Fixed centre of a quadcopter's outer-rotor motor: it joins the arm, the stator and the shaft's bearings. Heights are in mm from the arm's top face, on the shaft's axis.

- Four M3 screws come up through the arm on a 19 mm circle and reach height 4.
- Two bearings, 5 x 11 x 5: the lower starts at height 1, the upper ends at 18.5. The shaft pulls the lower one up and pushes the upper one down.
- The stator has a 13 mm bore and is 12 high, with its underside at 6.8. Its windings hang down to height 5.
- Three 2.2 mm leads leave sideways below the windings.
- The turning hub starts at height 19.5.
- Thrust is 20 N upward; peak torque is 0.42 N m.
- Cooling air must pass. Dry outdoor use.

Quantity: 20,000 a year.

Bearing alignment decides the process. The tube and both 11 mm seats are turned about one axis from 7075-T6 bar, then the legs are milled and tapped.

A 9.5 mm land separates the bearings. The lower one is pressed in from below and the upper from above, so thrust drives the lower bearing against the land instead of out of its seat.

The stator grips a 13.04 mm band from height 6.8 to 11.7, where the wall behind it is 1.77 mm thick. Above that the tube drops to 12.98 mm, so the press fit doesn't squeeze the upper bearing, whose wall is only 1 mm. A 15 mm shoulder sets the stator's height.

The foot is 26 mm across and 4 mm thick, which uses the screws' full reach and leaves 1 mm below the windings. Four gaps divide it into legs and let out leads and air.

CAD program (CadQuery, mm):

```python
"""Motor base."""

import math
import cadquery as cq

MOTOR_PCD = 19
BEARING_D = 11
BEARING_W = 5
LOW_BEARING, HIGH_BEARING, LAND_D, BEARING_SEAT = 1, 13.5, 9.5, BEARING_D - 0.01
TUBE_D, SHOULDER_D, TUBE_TOP = 13, 15, HIGH_BEARING + BEARING_W
STATOR_SEAT, SEAT_TO, PILOT_D = TUBE_D + 0.04, 12, TUBE_D - 0.02  # the stator is tight only below the upper bearing
BASE_D, BASE_FLAT_D, BASE_T, BASE_TIP_T = 26, 23, 4, 2.5
BASE_GAP = [(7.7, 0, 2.7), (10.8, 4.4, 3), (13.2, 10.8, 2.7), (21, 10.8, 2.7)]  # half the gap between two legs
STACK_FROM = 6.8
EDGE = 0.3  # lead-in chamfers


def across_y(half):
    return [*half, *[(x, -y, *r) for x, y, *r in reversed(half) if y]]


MOTOR_HOLES = [(MOTOR_PCD / 2 * math.cos(a), MOTOR_PCD / 2 * math.sin(a)) for a in map(math.radians, range(45, 360, 90))]
BASE_SECTION = [(BEARING_SEAT / 2 + EDGE, 0), (BASE_D / 2, 0), (BASE_D / 2, BASE_TIP_T), (BASE_FLAT_D / 2, BASE_T), (SHOULDER_D / 2, BASE_T),
                (SHOULDER_D / 2, STACK_FROM), (STATOR_SEAT / 2, STACK_FROM), (STATOR_SEAT / 2, SEAT_TO - EDGE), (PILOT_D / 2, SEAT_TO),
                (PILOT_D / 2, TUBE_TOP - EDGE), (PILOT_D / 2 - EDGE, TUBE_TOP),
                (BEARING_SEAT / 2 + EDGE, TUBE_TOP), (BEARING_SEAT / 2, TUBE_TOP - EDGE), (BEARING_SEAT / 2, HIGH_BEARING), (LAND_D / 2, HIGH_BEARING),
                (LAND_D / 2, LOW_BEARING + BEARING_W), (BEARING_SEAT / 2, LOW_BEARING + BEARING_W), (BEARING_SEAT / 2, EDGE)]


def base_gap():
    """The gap between two legs of the motor base, through which the leads leave."""
    corners = across_y(BASE_GAP)
    sketch = cq.Sketch().polygon([c[:2] for c in [*corners, corners[0]]])
    for x, y, radius in corners:
        sketch = sketch.reset().vertices(cq.selectors.NearestToPointSelector((x, y, 0))).fillet(radius)
    return sketch.reset()


base = (
    cq.Workplane("XZ")
    .polyline(BASE_SECTION)
    .close()
    .revolve(360, (0, 0, 0), (0, 1, 0))
    # the foot of the shoulder
    .edges("%CIRCLE")
    .filter(lambda e: abs(e.Center().z - BASE_T) < 0.01 and abs(e.radius() - SHOULDER_D / 2) < 0.01)
    .fillet(0.2)
)

gap = cq.Workplane("XY").placeSketch(base_gap()).extrude(BASE_T)
for angle in range(0, 360, 90):
    base = base.cut(gap.rotate((0, 0, 0), (0, 0, 1), angle))

base = base.cut(cq.Workplane("XY").pushPoints(MOTOR_HOLES).circle(3 / 2).extrude(BASE_T))

result = base
```
